The case of a size 8 strain wave gear holds output bearings, fixed gear ring and motor on one axis. Heights run from its lower face, which sits on an adapter with a 20 mm bore 3 mm deep and, at radius 13, three M3 screws and a 2 mm pin: two 19 mm bearings, 5 mm wide and 3 mm apart, start at 1 mm; the gear ring, 29.985 mm across and 5 mm thick, sits at 29.5 with six M2 screws and a pin on a 25.5 mm circle; the motor's 29.985 mm spigot, 5 mm long, enters from the top at 42, with four radial M2 threads at 39.3. A cup 19.9 mm across turns between bearings and ring, and a sensor stands 17.3 mm from the axis. Loads are 3.5 N m, 98 N downward and 450 N across the lower bearing; 1,000 are made yearly.

Coaxial seats decide this piece. All bores step wider toward the top, so the 19 mm bearing seat and the 30 mm seat for gear ring and motor are cut in one chucking from 6061-T6.

The outside is 33 mm, which clears the sensor by 0.8 mm. Only the outside is painted.

A ledge at the bottom carries the bearings' outer rings over a picked shim. It joins the wall over 0.9 mm, which sees 98 / (π × 19.5 × 0.9) = 1.8 MPa. A circlip groove above the upper bearing closes the stack.

The cup runs in a 21.5 mm bore, with 0.8 mm around it. The step at 29.5 mm carries the gear ring and is deep enough for six M2 threads. Above it the wall is 1.5 mm, enough for the countersunk radial screws.

Below, the M3 threads lie midway in the wall, 2 mm from the bearing seat and from the outside. A 19.97 mm spigot centres the case on its adapter.

The model, in CadQuery:

```python
"""Gearhead case."""

import math
import cadquery as cq

case_z = 52.5
plate_z = 94.5
body_d = 33
slip = 0.03
lead_in, edge = 0.4, 0.2  # chamfers
pitch = {2: 0.4, 3: 0.5, 4: 0.7, 5: 0.8}  # ISO metric coarse
clear = {2: 2.2, 3: 3.4, 4: 4.5}  # ISO 273 clearance holes
dowel_d = 2
dowel_in = 3


def polar(r, angle):
    return r * math.cos(math.radians(angle)), r * math.sin(math.radians(angle))


def circle_of(pcd, count, first=0):
    return [polar(pcd / 2, first + 360 * k / count) for k in range(count)]


def tap_drill_depth(size, depth):
    return depth + 1.5 * pitch[size] + 0.1


pilot_d, pilot_h = 20, 2  # gearhead pilot
notch_angles = (45, 135, 225, 315)
mount_spots, mount_dowel, mount_thread = circle_of(26, 3, 30), [polar(13, 210)], 7.5  # M3 into the gearhead's face
main_bearing = (10, 19, 5)  # 6800 with C3 clearance: bore, outside, width
seat_d, main_w = main_bearing[1:]
case_h, case_lip, spacer_h, shim_t = plate_z - case_z, 0.8, 3, 0.2
lip_bore = 17
lower_main_z = case_z + case_lip + shim_t
upper_main_z = lower_main_z + main_w + spacer_h
bore_clip_z = upper_main_z + main_w
clip_t = 1
clip_groove = 1.1
bore_groove_d = 20
spline_z = 82
spline_d = 30
cup_room_d = 21.5
spline_spots, spline_dowel, spline_thread = circle_of(25.5, 6), [polar(25.5 / 2, 90)], 6
radial_z = 91.8
radial_head_d = 3.8
radial_sunk = 0.1
case_groove = bore_clip_z + clip_t - clip_groove - case_z  # its lower flank; the circlip bears on the upper one
case_section = [(lip_bore, -pilot_h), (pilot_d - slip, -pilot_h, lead_in), (pilot_d - slip, 0), (body_d, 0, edge), (body_d, case_h, edge),
                (spline_d, case_h, 0.3), (spline_d, spline_z - case_z), (cup_room_d, spline_z - case_z), (cup_room_d, case_groove + 2.7),
                (seat_d, case_groove + 2.7, lead_in), (seat_d, case_groove + clip_groove), (bore_groove_d, case_groove + clip_groove),
                (bore_groove_d, case_groove), (seat_d, case_groove), (seat_d, case_lip), (lip_bore, case_lip)]
UP, DOWN = 1, -1  # drilling directions


def corners(section):
    """A section as (radius, z) points, with its chamfers cut."""
    points = [cq.Vector(c[0] / 2, c[1], 0) for c in section]
    out = []
    for k, corner in enumerate(section):
        size = corner[2] if len(corner) > 2 else 0
        neighbours = (points[k - 1], points[(k + 1) % len(points)])
        out += [points[k] + (p - points[k]).normalized() * size for p in neighbours] if size else [points[k]]
    return [(p.x, p.y) for p in out]


def radial(angle, r, z):
    """On the side of a round piece: z points outward, y upward."""
    return cq.Plane(origin=(*polar(r, angle), z), xDir=(*polar(1, angle + 90), 0), normal=(*polar(1, angle), 0))


def holes(spots, z, d, depth, way):
    return cq.Workplane("XY", origin=(0, 0, z)).pushPoints(spots).circle(d / 2).extrude(way * depth)


def tapped(spots, z, size, depth, way):
    drill = holes(spots, z, size - pitch[size], tap_drill_depth(size, depth), way)
    return holes(spots, z, size, depth, way).union(drill)


part = (
    cq.Workplane("XZ")
    .polyline(corners(case_section))
    .close()
    .revolve(360, (0, 0, 0), (0, 1, 0))
    .cut(tapped(mount_spots, 0, 3, mount_thread, UP))
    .cut(holes(mount_dowel, 0, dowel_d, dowel_in + 1, UP))
    .cut(tapped(spline_spots, spline_z - case_z, 2, spline_thread, DOWN))
    .cut(holes(spline_dowel, spline_z - case_z, dowel_d, dowel_in + 1, DOWN))
)
for a in notch_angles:
    side = cq.Workplane(radial(a, body_d / 2, radial_z - case_z))
    part = part.copyWorkplane(side).pushPoints([(0, 0)]).cskHole(clear[2], radial_head_d + 2 * radial_sunk, 90, depth=3)

result = part
```
